A keyboard tray hangs on a cabinet door and swings up level. It needs a cover. Datum: middle of the tray's hinge axis, which lies 10 mm off the door; sizes in mm, seen from the front with the tray hanging.

- Two bracket arms, 14 wide, stand at 199 left and right and reach from 7 above the axis to 160 below. Their fronts are 46.5 off the door. Each has M3 threads 20 and 105 below the axis, and a release button 9 across, 135 below.
- The tray lies between the arms: 384 wide, from 8 to 192 below, and from 2.5 to 40 off the door.
- Keys: a field of 249 × 116, centred 48 left and 111 below.
- Trackball case: 68 wide, centred 142 right, from 32 to 168 below, corner radius 16. It stands out at the front.
- A pen ledge is screwed on from behind with M3, 140 left and right, 11.5 below.

The door must not be touched in 90° of swing. It is wiped with alcohol. 20 a year.

The cover is a shallow box, folded from one 1.5 mm sheet of 304 and polished. At 20 a year bending beats any moulding tool, and the open corners need no welding.

It is 428 wide, 203 high and 45 deep, which hides tray, arms and buttons' sides. Its face lies directly on the arms' fronts, so four M3 screws hold it without spacers; their holes are coarse, to take up the tolerance of the arms' places.

The top edge needs care, because it swings towards the door. It stands only 5 above the axis and its return stops 6 off the door, so its corner sweeps a radius of 6.4, inside the 10 available. The return runs only between the arms, which rise higher than it.

Windows leave about 5 mm round the keys and 1 mm round the trackball case. Two 11 mm holes let the release buttons through.

The part in build123d (millimetres):

```python
"""Keyboard housing. A deep cover, folded back on all four sides, with windows for the keys and the trackball. Its top passes between the brackets.

The origin lies on the cabinet's floor: the middle of the hinge axis is at (1220, 348, 916). The front faces +X, +Y is right as seen from the front, and +Z is up."""

import math
from collections import namedtuple
from build123d import *

UP = (0, 0, 1)
LEFT = (-1, 0, 0)
RIGHT = (1, 0, 0)
BACK = (0, 1, 0)
CUT = Mode.SUBTRACT


def pm(half, middle=0):
    """The two places that lie half to each side of middle."""
    return (middle - half, middle + half)


def grid(*axes):
    """Every point with one of the given values on each axis."""
    xs, ys, zs = (a if isinstance(a, (tuple, list)) else (a,) for a in axes)
    return [(x, y, z) for x in xs for y in ys for z in zs]


def seat(at, up=UP, along=None):
    """The place of a unit: its origin at `at`, its z along `up`, its x along `along`."""
    return Plane(at, x_dir=along or (BACK if abs(up[0]) > 0.9 else RIGHT), z_dir=up).location


def point(place, at):
    return tuple(round(v, 4) for v in (place * Pos(*at)).position)


def heading(place, way):
    return tuple(round(v, 6) for v in (place * Pos(*way)).position - place.position)


class Screws(namedtuple("Screws", "d length grip way heads kind", defaults=["Cap"])):
    """A pattern of like screws: thread, length, what they pass before the thread begins, the way they go in, and where their heads bear."""

    def on(self, *places):
        return self._replace(way=heading(places[0], self.way), heads=[point(p, h) for p in places for h in self.heads])

    @property
    def mouths(self):
        return [tuple(Vector(head) + Vector(self.way) * self.grip) for head in self.heads]


SHEET = 1.5
Thread = namedtuple("Thread", "pitch clear coarse head key")
METRIC = {3: Thread(0.5, 3.4, 3.6, 5.5, 2.5), 4: Thread(0.7, 4.5, 4.8, 7, 3), 5: Thread(0.8, 5.5, 5.8, 8.5, 4), 6: Thread(1, 6.6, 7, 10, 5), 8: Thread(1.25, 9, 10, 13, 6),
          10: Thread(1.5, 11, 12, 16, 8), 12: Thread(1.75, 13.5, 14.5, 18, 10), 16: Thread(2, 17.5, 18.5, 24, 14)}
HALF_W = 1210
TRAY_YS = (156, 540)
TRAY_AXIS_Z = 916
TRAY_HINGE_W = 14
TRAY_HINGE_L = 160
TRAY_HINGE_OFF = 10
TRAY_SEATS = grid(HALF_W + TRAY_HINGE_OFF, (TRAY_YS[0] - TRAY_HINGE_W / 2, TRAY_YS[1] + TRAY_HINGE_W / 2), TRAY_AXIS_Z)
HOUSING_XS, HOUSING_YS, HOUSING_ZS = (HALF_W + 3, HALF_W + 48), (TRAY_YS[0] - 22, TRAY_YS[1] + 22), (718, 921)  # it covers the tray and both brackets
TRAY_ARM_DEEP, TRAY_BUTTON_Z = HOUSING_XS[1] - SHEET - HALF_W - TRAY_HINGE_OFF, 25 - TRAY_HINGE_L
TRAY_ARM_SCREWS = Screws(3, 6, SHEET, LEFT, grid(TRAY_ARM_DEEP + SHEET, 0, (-20, -105)), "Button")
HOUSING_SCREWS = TRAY_ARM_SCREWS.on(*(Pos(*at) for at in TRAY_SEATS))
LEDGE_ZS = (892, 917)
LEDGE_SCREWS = Screws(3, 6, SHEET, RIGHT, grid(HOUSING_XS[1] - SHEET, pm(140, sum(TRAY_YS) / 2), sum(LEDGE_ZS) / 2), "Button")
KEY_FIELD = (14, 6)
KEY_PITCH = (18, 20)
KEYS_Y, KEYS_Z = 300, 805
TRACKBALL_Y = 490
TRACKBALL_HALF = 34
TRACKBALL_ZS = (748, 884)
SKETCH_PLANES = {"X": (Plane.YZ, RIGHT), "Y": (Plane.XZ, BACK), "Z": (Plane.XY, UP)}


def outline(corners):
    """A sketch face through corners (u, v) or (u, v, radius); a negative radius is a chamfer."""
    spots, stations = [Vector(*c[:2]) for c in corners], []
    for k, corner in enumerate(corners):
        here = spots[k]
        if len(corner) < 3 or not corner[2]:
            stations.append([here])
            continue
        back, on = (spots[k - 1] - here).normalized(), (spots[(k + 1) % len(spots)] - here).normalized()
        if corner[2] < 0:
            stations.append([here - back * corner[2], here - on * corner[2]])
            continue
        half = math.acos(back.dot(on)) / 2
        leg, rise = corner[2] / math.tan(half), corner[2] / math.sin(half) - corner[2]
        stations.append([here + back * leg, here + (back + on).normalized() * rise, here + on * leg])
    edges = []
    for station, following in zip(stations, stations[1:] + stations[:1]):
        if len(station) > 1:
            edges.append(Edge.make_three_point_arc(*station) if len(station) == 3 else Edge.make_line(*station))
        if (following[0] - station[-1]).length > 1e-6:
            edges.append(Edge.make_line(station[-1], following[0]))
    return Face(Wire(edges))


def rect(us, vs, radius=0):
    return [(us[0], vs[0], radius), (us[1], vs[0], radius), (us[1], vs[1], radius), (us[0], vs[1], radius)]


def folded(line, t=SHEET, radius=None):
    """The section of a bent sheet: one face follows line, and the metal lies to its left. A third number is that bend's own inner radius."""
    spots, inners = [Vector(*p[:2]) for p in line], [p[2] if len(p) > 2 else radius or t for p in line]
    ways = [(b - a).normalized() for a, b in zip(spots, spots[1:])]
    near, far = [], []
    for spot, inner, before, after in zip(spots, inners, ways[:1] + ways, ways + ways[-1:]):
        turn = before.cross(after).Z
        across = spot + Vector(0, 0, 1).cross(before + after) * (t / (1 + before.dot(after)))
        radii = (0, 0) if abs(turn) < 1e-6 else (inner + t, inner) if turn > 0 else (inner, inner + t)
        near.append((spot.X, spot.Y, radii[0]))
        far.append((across.X, across.Y, radii[1]))
    return near + far[::-1]


def pad(axis, sketch, span, mode=Mode.ADD):
    """Extrudes a sketch over span along an axis; its u and v are y, z for X; x, z for Y; x, y for Z."""
    plane, way = SKETCH_PLANES[axis]
    face = sketch if isinstance(sketch, Face) else outline(sketch)
    extrude(face.moved(Pos(Vector(way) * min(span)) * plane.location), abs(span[1] - span[0]), dir=way, mode=mode)


def boss(d, length, places, way=UP, mode=Mode.ADD):
    with Locations(*[seat(at, way) for at in places]):
        Cylinder(d / 2, length, align=(Align.CENTER, Align.CENTER, Align.MIN), mode=mode)


def bore(d, length, places, way=UP):
    boss(d, length, places, way, CUT)


def clearance_holes(screws, sunk=0):
    bore(METRIC[screws.d].clear, screws.grip, screws.heads, screws.way)
    if sunk:
        bore(METRIC[screws.d].head + 1, sunk, screws.heads, tuple(-v for v in screws.way))


def coarse_holes(screws):
    """ISO 273, coarse: they take up the tolerance of the arms' places."""
    bore(METRIC[screws.d].coarse, screws.grip, screws.heads, screws.way)


def trackball_outline(more=0):
    return rect(pm(TRACKBALL_HALF + more, TRACKBALL_Y), (TRACKBALL_ZS[0] - more, TRACKBALL_ZS[1] + more), 16 + more)


(back, face), (left, right), (low, top), corner = HOUSING_XS, HOUSING_YS, HOUSING_ZS, 2 * SHEET + 0.5
wide, high = (count * pitch / 2 + 3 for count, pitch in zip(KEY_FIELD, KEY_PITCH))
with BuildPart() as housing:
    pad("Z", folded([(back, left), (face, left), (face, right), (back, right)]), (low + corner, top - corner))
    pad("Y", folded([(back, low), (face, low), (face, KEYS_Z)]), (left + corner, right - corner))
    pad("Y", folded([(face, KEYS_Z), (face, top), (back + 3, top)]), (TRAY_YS[0] + SHEET, TRAY_YS[1] - SHEET))
    pad("X", rect(pm(wide, KEYS_Y), pm(high, KEYS_Z), 3), pm(SHEET, face), CUT)
    pad("X", trackball_outline(1), pm(SHEET, face), CUT)
    bore(11, SHEET, [(face, y, z + TRAY_BUTTON_Z) for _, y, z in TRAY_SEATS], LEFT)
    coarse_holes(HOUSING_SCREWS)
    clearance_holes(LEDGE_SCREWS)

result = housing.part
```
